A solder-wire needle beside a hot soldering tip hangs from an aluminium plate 8 mm thick, and this part is the upright link between them. Measured from the plate's lower edge, a 5.1 mm hole goes up 13 mm with an M3 set screw crossing it at 6 mm, and a clamp with a 6.1 mm bore, 11 mm high, grips the link with its middle 28 mm below the edge and must be able to move up 20 mm for setting. A jammed wire pushes with 2.3 N along a line that passes 37 mm from the hole's mouth; flux fume is always present, and 300 are made yearly.

The link is a turned pin in two diameters. Its upper end is a 5 mm spigot, 12 mm long, so it never bottoms in the 13 mm hole. The 6 mm body forms a shoulder that seats on the plate's edge and sets the height. Carrying 6 mm on into the plate would leave under 1 mm of wall at each side of the hole.

The body is 36 mm long. It ends 2.5 mm below the clamp, and the clamp can rise 22.5 mm before it meets the plate.

The jam load bends the spigot with 2.3 x 37 = 85 N mm, about 7 MPa, so strength does not decide the material. I choose free-cutting steel, which turns quickly and takes a set screw's point, with nickel plating against the flux. Both ends are chamfered for entry.

The part in CadQuery (millimetres):

```python
"""Drop rod."""

import cadquery as cq

profile = [(0, -36), (2.5, -36), (3, -35.5), (3, 0), (2.5, 0), (2.5, 11.5), (2, 12), (0, 12)]

result = cq.Workplane("XZ").polyline(profile).close().revolve(360, (0, 0), (0, 1))
```
